Design the cover that carries the drive shaft of a vacuum capacitor, where the shaft comes out through a panel. Datum: the cover's inner end, z = 0, positive outward along the shaft.

- Bronze guide tube: 25.96 mm across to a shoulder at z = 6.5, then 20.3 mm to z = 12.5. It has two opposite M3 threads at z = 3. A 10 mm slot, open at the tube's outer end, cuts through both its sides midway between the threads and runs inward past z = 0.
- Shaft: 6.33 mm across. A shoulder on it, 11.5 mm across, has its outer face at z = 13.4 and must run 0.2 mm clear in normal use.
- Thrust bearing: 14.29 mm across and 4.95 mm high, its inner face at z = 18.1. The outer 1.5 mm turns with the shaft.
- Loads: 68 N inward through the bearing; 50 N sideways on the shaft at z = 35.1; 1 kN outward from the shoulder when a stop is forced.
- Air must reach the inside.
- Panel hole 40 mm, screw heads included.
- Needed: 1,500 a year.

The cover has to hold the shaft true to the guide tube, so socket, journal and bearing recess should share one axis. I turn it from brass C360, which cuts fast and lets a greased steel shaft run directly in it.

A 26 mm socket, 6.5 mm deep, seats on the tube's shoulder, so the bearing's 68 N passes straight into the tube. Two M3 screws through a 29 mm foot hold it. If the full-overlap stop is forced with 1 kN, each carries about 100 MPa in shear.

The end wall runs from z = 13.6 to 18.1. Its inner face gives the shaft's shoulder the 0.2 mm clearance, and its 6.37 mm bore is the journal. At 4.5 mm long the journal will wear first under a misaligned coupling.

The 14.5 mm recess is 3.4 mm deep, so the bearing's turning race stands just outside it. A 1.5 mm hole in the side, over the tube's slot, lets air through.

CAD program (build123d, mm):

```python
"""Housing. The solid starts at its inner end, z = 0, and z points outward.

HOUSING_AT, HOUSING_END, CAP_AT, BEARING_AT and SIDE_AT are stations from the panel's inner face, positive inward:
z = HOUSING_AT - station.
"""

from build123d import *

HOUSING_END = -21
CAP_AT = 3
BEARING_AT = -17.6
EDGE = 0.3
END_EDGE = 0.8
HOUSING_D = 23.5
HOUSING_AT, FOOT_D, FOOT_H, SIDE_AT = 0.5, 29, 8, -2.5  # its foot, and the station of its screws
ROOM_D, WALL_T, JOURNAL_D, RECESS_D = 20.5, 4.5, 6.37, 14.5  # its inside
SPIGOT_D = 26
SPIGOT_H = 9
BREATHER_D = 1.5
SCREW_N = 2
SCREW_CLEAR = 3.2
HOUSING_H = HOUSING_AT - HOUSING_END
RECESS_AT = HOUSING_AT - BEARING_AT
SOCKET_H = HOUSING_AT - CAP_AT + SPIGOT_H
HOUSING_BREATHER = (FOOT_H + RECESS_AT - WALL_T) / 2


def barrel(d, z0, z1, mode=Mode.ADD):
    with Locations((0, 0, (z0 + z1) / 2)):
        Cylinder(d / 2, z1 - z0, mode=mode)


def rims(part, *places):
    """The circular edges at these (diameter, z)."""
    return [e for e in part.edges().filter_by(GeomType.CIRCLE) for d, z in places
            if abs(2 * e.radius - d) < 0.1 and abs(e.arc_center.Z - z) < 0.01]


def radial(d, z, start=0, count=SCREW_N):
    """Places round a diameter, each with its z pointing outward."""
    return [Rot(Z=start + 360 * k / count) * Location((d / 2, 0, z), (0, 90, 0)) for k in range(count)]


with BuildPart() as p:
    barrel(FOOT_D, 0, FOOT_H)
    barrel(HOUSING_D, FOOT_H, HOUSING_H)
    fillet(rims(p, (HOUSING_D, HOUSING_H)), END_EDGE)
    barrel(SPIGOT_D, 0, SOCKET_H, Mode.SUBTRACT)
    barrel(ROOM_D, 0, RECESS_AT - WALL_T, Mode.SUBTRACT)
    barrel(RECESS_D, RECESS_AT, HOUSING_H, Mode.SUBTRACT)
    Hole(JOURNAL_D / 2)
    chamfer(rims(p, (SPIGOT_D, 0), (FOOT_D, 0), (FOOT_D, FOOT_H), (RECESS_D, HOUSING_H)), EDGE)
    with Locations(radial(FOOT_D, HOUSING_AT - SIDE_AT, 90)):
        Hole(SCREW_CLEAR / 2, FOOT_D / 4)
    with Locations(radial(HOUSING_D, HOUSING_BREATHER, 180, 1)):
        Hole(BREATHER_D / 2, HOUSING_D / 4)

result = p.part
```
